This pin joins a motion platform's deck to one of its legs. Drawing it must free the leg, so a mechanic has to get it out with hand tools.

All positions are along the pin from the joint's middle. The leg's fork has two ears with 20 mm bores, from 13.6 to 22.5 mm on each side. Outside them, round recesses 30 mm across run on to the fork's faces at 26 mm. Between the ears swings an eye with two bronze bushes of 20 mm bore, which leave a 1 mm gap at the middle. Grease must reach that gap from outside, with the joint assembled.

The joint swings up to 20° each way in use. It carries about 4 kN, with peaks of 12 kN. Splash water and dust reach it. We need 300 a year.

The pin is a bearing surface, a grease pipe and a part that must come out again. It is turned from C45, induction hardened between its grooves for wear against the bronze, ground to 19.96 mm and blackened.

It is 52 mm long, flush with the fork's faces. Two circlip grooves, 19 mm across and 1.3 mm wide, begin 22.5 mm from the middle, so the clips lie in the recesses against the ears. Taking off one clip frees the pin.

One end has an M6 thread for a grease nipple. From there a 5 mm hole runs just past the middle, where a 3 mm cross hole opens into the gap between the bushes. That is also the weakest section. With 6 kN on each side and 11 mm from ear to bush, the moment is 66 N m and the stress stays under 120 MPa.

The part in OpenSCAD (millimetres):

```openscad
// Hinge pin. With a grease way from one end to a cross hole.

$fn = 96;

EDGE = 0.5;  // lead-in chamfers
PLAY = 0.04;  // comes off a shaft that runs or slips in its bore
TAP_DRILL = 5;
CLIP_GROOVE_D = 19;
CLIP_GROOVE_W = 1.3;
PIN_D = 20;
PIN_L = 52;
CLIP_ROOM_H = 3.5;
CLIP_Z = PIN_L / 2 - CLIP_ROOM_H;
GREASE_THREAD = 6;
GREASE_TAP = 8;
GREASE_DRILL = PIN_L / 2 + 2;
GREASE_CROSS = 3;
EPS = 0.01;

// The half section of a turned pin, its corners chamfered.
module half_section(d, l, edge = EDGE) {
    r = d / 2;
    polygon([
        [0, -l / 2],
        [r - edge, -l / 2],
        [r, -l / 2 + edge],
        [r, l / 2 - edge],
        [r - edge, l / 2],
        [0, l / 2]
    ]);
}

module groove(root, z, width, outside) {
    translate([root / 2, z])
        square([(outside - root) / 2 + 1, width]);
}

// Goes down from z = 0.
module drill(d, depth) {
    translate([0, 0, -depth])
        cylinder(d = d, h = depth + EPS);
}

difference() {
    rotate_extrude()
        difference() {
            half_section(PIN_D - PLAY, PIN_L);
            for (z = [CLIP_Z, -CLIP_Z - CLIP_GROOVE_W])
                groove(CLIP_GROOVE_D, z, CLIP_GROOVE_W, PIN_D);
        }
    translate([0, 0, PIN_L / 2]) {
        drill(GREASE_THREAD, GREASE_TAP);
        drill(TAP_DRILL, GREASE_DRILL);
    }
    rotate([0, 90, 0])
        cylinder(d = GREASE_CROSS, h = PIN_D + 2, center = true);
}
```
